Spray tank of a 10 litre drone, slung between its legs. Datum: the ground under the hub's centre; y to the tail, z up.
1. Holds 10 L of pesticide mix and drains to its outlet at 10 degrees of tilt.
2. Clamps on the 18 mm legs carry it by M5 screws from above, at (±120, -48, 195) and (±114, 48, 211). The legs pass (±151, ±48, 195) and lean inward going up, at 20 degrees. Each clamp lays a 14 mm wide tab on the tank; a gusset under the tab starts 8 mm outside the screw and runs down to the leg.
3. A 4 kg battery lies on top at z 272, held by strap plates with M3 screws at (±96, ±19).
4. Filler neck at (0, -200), top z 298: thread 70 x 4, 54 mm mouth. Outlet neck downward at (0, 43): thread 33 x 4, 20 mm mouth.
5. Pump bracket under the floor, behind the outlet: four M4, 60 x 40 mm.
6. Load: 420 N down.
7. Room: x ±145, y -260 to 190, z 70 to 300.
8. 2,000 a year.

HDPE stands the chemicals. At 2,000 a year I mould it rotationally, with a 3 mm wall: the tool is cheap, and brass inserts can be laid in it. Each M5 screw carries 105 N, too much to trust to an insert pressed into 3 mm. The wall therefore closes round a flanged insert whose wide end is buried. The strap screws get smaller ones, and the lightly loaded pump gets plain pockets.

The floor falls 24 mm over 88 mm, about 15 degrees, from front and rear to a central sump, so it still drains at 10 degrees of tilt.

The legs lean into the tank's upper corners. Four notches clear them and form the level ledges for the clamps. A nose carries the filler forward. Shallow flutes, 2 mm deep, stiffen the top under the battery.

The neck threads stand 2 mm high and run one and a half turns, in three lengths, because the mould's neck ring parts in two. The mouths are routed open afterwards.

The part in build123d (millimetres):

```python
"""Tank."""

import functools
import math
from build123d import *

LEG_Y, SPLAY = 48, 20
HANGER_GUSSET = (8, 5)
TANK_WALL, TANK_EDGE = 3, 8
TANK_TOP, DECK_Z, TANK_BOTTOM = 272, 280, 120
SUMP_Z, SUMP, FLOOR_Y = 96, 25, (-70, 156)  # the floor falls 15 degrees from front and rear, and 16.5 from the sides, to a sump of this half width
LEDGE_Z, LEDGE_SCREW_X = (195, 211), 120  # front and rear ledges; the front ones' screws
NECK_Y, NECK_D = -200, 70
OUTLET_Y, OUTLET_D = sum(FLOOR_Y) / 2, 33
NECK_H, NECK_PITCH, NECK_RIDGE, NECK_TURNS, NECK_FLANK, NECK_CREST = 18, 4, 2, 1.5, 15, 1  # both necks' trapezoidal threads
STRAP_SCREW = (96, 19)
PUMP_X, PUMP_AT = 30, (30, 70)  # M4 inserts for the pump's bracket, up the floor's slope behind the sump
HANG = (Align.CENTER, Align.CENTER, Align.MAX)
tan = lambda degrees: math.tan(math.radians(degrees))


def outline(points, plane=Plane.XY, radius=0):
    with BuildSketch(plane) as sketch:
        with BuildLine():
            Polyline(*points, close=True)
        make_face()
        if radius:
            fillet(sketch.vertices(), radius)
    return sketch.sketch


def both_sides(half):
    return [*half, *((-x, y) for x, y in reversed(half))]


def pin(d, length, at, along, tip=None):
    """A cylinder from a point along a direction; with tip, a cone to that diameter."""
    plane = Plane(at, z_dir=along)
    return Solid.make_cylinder(d / 2, length, plane) if tip is None else Solid.make_cone(d / 2, tip / 2, length, plane)


def ridge(foot, crest, width, flank, pitch, z, start, sweep_angle, lean=0):
    """A length of right-handed thread about Z, one turn at most. It crosses +X at z; width is that of its crest."""
    low = width / 2 + abs(crest - foot) * tan(flank)
    section = outline([(foot, -low), (crest + width * tan(lean), -width / 2), (crest, width / 2), (foot, low)], Plane.XZ).face()
    path = Wire(Edge.make_helix(pitch, pitch * sweep_angle / 360, foot))
    return Pos(0, 0, z + pitch * start / 360) * Solid.sweep(section, path, is_frenet=True).rotate(Axis.Z, start)


def prism(points, plane, inset):
    """A view of the tank, drawn right through it."""
    with BuildPart() as view:
        with BuildSketch(plane):
            add(outline(points))
            if inset:
                offset(amount=-inset, kind=Kind.INTERSECTION)
        extrude(amount=300, both=True)
    return view.part


def facet(a, b, c, inset, toward):
    """The plane through three corners, facing the point toward and moved toward it by the inset."""
    a, b, c = Vector(a), Vector(b), Vector(c)
    normal = (b - a).cross(c - a).normalized()
    return Plane(a, z_dir=normal * math.copysign(1, normal.dot(Vector(toward) - a))).offset(inset)


def faceted(front, side, facets, middle, inset):
    """A block with rounded edges, from its front and side views and the facets of its right half."""
    with BuildPart() as block:
        add(prism(both_sides(front), Plane.XZ, TANK_EDGE))
        add(prism(side, Plane.YZ, TANK_EDGE), mode=Mode.INTERSECT)
        for corners in facets:
            for hand in (1, -1):
                split(bisect_by=facet(*((hand * x, y, z) for x, y, z in corners), TANK_EDGE, middle))
        offset(amount=TANK_EDGE - inset)
    return block.part


BELT_Z = 174  # the tank is widest here, where its mould parts
TANK_FRONT_VIEW = [(SUMP, SUMP_Z), (106, TANK_BOTTOM), (134, BELT_Z), (132, 222), (119, TANK_TOP)]
TANK_SIDE_VIEW = [(-106, 300), (-133, 236), (-138, 170), (FLOOR_Y[0], TANK_BOTTOM), (OUTLET_Y - SUMP, SUMP_Z), (OUTLET_Y + SUMP, SUMP_Z),
                  (FLOOR_Y[1], TANK_BOTTOM), (174, BELT_Z), (168, 216), (74, 300)]
TANK_FACETS = [[(134, -95, BELT_Z), (111, -138, 170), (110, -133, 240)], [(97, -115, TANK_TOP), (122, 105, TANK_TOP), (131, -92, 204)],
               [(111, -138, 170), (134, -95, BELT_Z), (94, -66, TANK_BOTTOM)], [(134, 100, BELT_Z), (131, 100, 222), (96, 174, BELT_Z)]]
NOSE_FRONT_VIEW = [(100, 150), (96, 215), (64, DECK_Z)]
NOSE_SIDE_VIEW = [(-150, 300), (-244, 300), (-246, 268), (-205, 217), (-130, 175), (-90, 175), (-90, 252)]
NOSE_FACETS = [[(80, -137, 180), (48, -205, 217), (46, -205, DECK_Z)], [(46, -205, DECK_Z), (23, -245, DECK_Z), (48, -205, 217)]]
NOSE_BLEND, NOTCH_RIM = 5, 4  # radii
NOTCH_W, NOTCH_BACK, NOTCH_LEAN = 34, 11, 9  # room for a leg's clamp: width, depth behind its screw, lean
NOTCH_FALL = 30  # the ledge falls away under the clamp's gusset
FLUTE_X, FLUTE_W, FLUTE_Y, FLUTE_SINK = (-42, 0, 42), 24, (-104, 88), 2
NECK_TOP, NECK_MOUTH, OUTLET_MOUTH = DECK_Z + NECK_H, 54, 20
LEDGES = [(side, end, z, LEDGE_SCREW_X - (z - LEDGE_Z[0]) * tan(SPLAY)) for side in (1, -1) for end, z in zip((-1, 1), LEDGE_Z)]
STRAP_INSERTS = [(side * STRAP_SCREW[0], end * STRAP_SCREW[1], TANK_TOP) for side in (1, -1) for end in (-1, 1)]
LEDGE_INSERTS = [Pos(side * x, end * LEG_Y, z) for side, end, z, x in LEDGES]
TAIL_FLOOR = Pos(0, OUTLET_Y + SUMP, SUMP_Z) * Rot(math.degrees(math.atan2(TANK_BOTTOM - SUMP_Z, FLOOR_Y[1] - OUTLET_Y - SUMP)), 0, 0)
PUMP_INSERTS = [TAIL_FLOOR * Pos(x, y, 0) * Rot(180, 0, 0) for x in (-PUMP_X, PUMP_X) for y in PUMP_AT]
TANK_INSERTS = [*((at, 5) for at in LEDGE_INSERTS), *((Pos(*at), 3) for at in STRAP_INSERTS)]  # place, thread
ANCHORS = {3: (5.5, 8, 7), 5: (8.5, 12, 10)}  # blind inserts, moulded in: body, length and the flange at the buried end
ANCHOR_FLANGE = 2
PUMP_POCKET = (5, 9)  # diameter and depth, for the pump's lightly loaded heat-set inserts


def leg_notch(inset):
    """About the screw in its ledge; X is outward."""
    brink = HANGER_GUSSET[0] - 1
    with BuildPart() as notch:
        add(prism([(-NOTCH_BACK, 0), (brink, 0), (50, (brink - 50) * tan(NOTCH_FALL)), (50, 110), (-NOTCH_BACK - 110 * tan(NOTCH_LEAN), 110)], Plane.XZ, -inset))
        add(prism(both_sides([(NOTCH_W / 2 - 2.5, -35), (NOTCH_W / 2 + 7, 120)]), Plane.YZ, -inset), mode=Mode.INTERSECT)
        fillet(notch.edges().filter_by(lambda e: e.center().X < 40 and e.center().Z < 100), 4 + inset)
    return notch.part


NECK_THREAD = 4  # where the thread starts, above the neck's foot; the plain end above it pilots the cap


def spout(d, inset):
    """A closed, threaded neck along Z that blends into the wall at z = 0. The thread is broken where the mould's neck ring parts."""
    r, blend = d / 2 - NECK_RIDGE - inset, 2 + inset
    with BuildPart() as neck:
        with BuildSketch(Plane.XZ) as half:
            add(outline([(0, -inset - 1), (r + blend + 0.2, -inset - 1), (r + blend + 0.2, -inset), (r, -inset), (r, NECK_H - inset), (0, NECK_H - inset)]))
            fillet(half.vertices().filter_by(lambda v: abs(v.X - r) + abs(v.Y + inset) < 0.01), blend)
            fillet(half.vertices().group_by(Axis.Y)[-1].sort_by(Axis.X)[-1], 1.2 if inset else 0.5)
        revolve(axis=Axis.Z)
        for k in range(0 if inset else round(2 * NECK_TURNS)):
            add(ridge(r - 0.2, d / 2, NECK_CREST, NECK_FLANK, NECK_PITCH, NECK_THREAD, 180 * k + 6, 168))
    return neck.part


def anchor(thread, wall=0.0):
    """A moulded-in insert's outside under z = 0, or the wall that closes round it."""
    body, length, flange = ANCHORS[thread]
    r, rim, low, step = body / 2 + wall, flange / 2 + wall, -length - wall, ANCHOR_FLANGE - length
    with BuildPart() as solid:
        with BuildSketch(Plane.XZ) as half:
            add(outline([(0, 0), (r, 0), (r, step + wall), (rim, step + wall / 2), (rim, low), (0, low)]))
            if wall:
                fillet(half.vertices().group_by(Axis.Y)[0].sort_by(Axis.X)[-1], 0.7 * wall)
        revolve(axis=Axis.Z)
    return solid.part


def pump_pocket(wall=0.0):
    """A pocket under z = 0, or the wall that closes round it."""
    d, deep = PUMP_POCKET
    with BuildPart() as pocket:
        Cylinder(d / 2 + wall, deep + wall, align=HANG)
        if wall:
            fillet(pocket.edges().sort_by(Axis.Z)[0], wall)
    return pocket.part


@functools.cache
def tank_solid(inset=0.0):
    """The tank's outside, or with an inset the room inside it."""
    with BuildPart() as tank:
        add(faceted(TANK_FRONT_VIEW, TANK_SIDE_VIEW, TANK_FACETS, (0, 0, 200), inset))
        add(faceted(NOSE_FRONT_VIEW, NOSE_SIDE_VIEW, NOSE_FACETS, (0, -170, 240), inset))
        fillet(tank.edges(Select.NEW), NOSE_BLEND + inset)
        thin = 0.9 * inset  # the wall comes out thinner over the mould's projections
        notch = leg_notch(thin)
        add([Pos(side * x, end * LEG_Y, z) * Rot(0, 0, 90 - 90 * side) * notch for side, end, z, x in LEDGES], mode=Mode.SUBTRACT)
        fillet(tank.edges(Select.NEW), NOTCH_RIM - inset)
        grow = inset * tan(15)
        with BuildSketch(Plane.XY.offset(TANK_TOP - FLUTE_SINK - inset)):  # flutes stiffen the top, where the battery lies
            with Locations(*((x, sum(FLUTE_Y) / 2) for x in FLUTE_X)):
                RectangleRounded(FLUTE_W - 7 + 2 * grow, FLUTE_Y[1] - FLUTE_Y[0] - 7 + 2 * grow, 4 + grow)
        extrude(amount=FLUTE_SINK + 0.1, taper=-60, mode=Mode.SUBTRACT)
        add(Pos(0, NECK_Y, DECK_Z) * spout(NECK_D, inset))
        add(Pos(0, OUTLET_Y, SUMP_Z) * Rot(180, 0, 0) * spout(OUTLET_D, inset))
        add([at * anchor(thread, thin) for at, thread in TANK_INSERTS], mode=Mode.SUBTRACT)
        add([at * pump_pocket(thin) for at in PUMP_INSERTS], mode=Mode.SUBTRACT)
        for side, end, z, x in LEDGES if inset else ():  # the wall bridges from each strap insert to the corner of the notch beside it
            corner = (side * (x - NOTCH_BACK - (TANK_TOP - z) * tan(NOTCH_LEAN) + 5), end * (LEG_Y - NOTCH_W / 2))
            with BuildSketch(Plane.XY.offset(TANK_TOP)):
                with BuildLine(mode=Mode.PRIVATE) as bridge:
                    Line((side * STRAP_SCREW[0], end * STRAP_SCREW[1]), corner)
                SlotArc(bridge.edge(), 6.6)
            extrude(amount=-ANCHORS[3][1] - 1, mode=Mode.SUBTRACT)
    return tank.part


with BuildPart() as tank:
    add(tank_solid())
    add(tank_solid(TANK_WALL), mode=Mode.SUBTRACT)
    add([pin(NECK_MOUTH, 2 * TANK_WALL, (0, NECK_Y, NECK_TOP), (0, 0, -1)), pin(OUTLET_MOUTH, 2 * TANK_WALL, (0, OUTLET_Y, SUMP_Z - NECK_H), (0, 0, 1))], mode=Mode.SUBTRACT)

result = tank.part
```
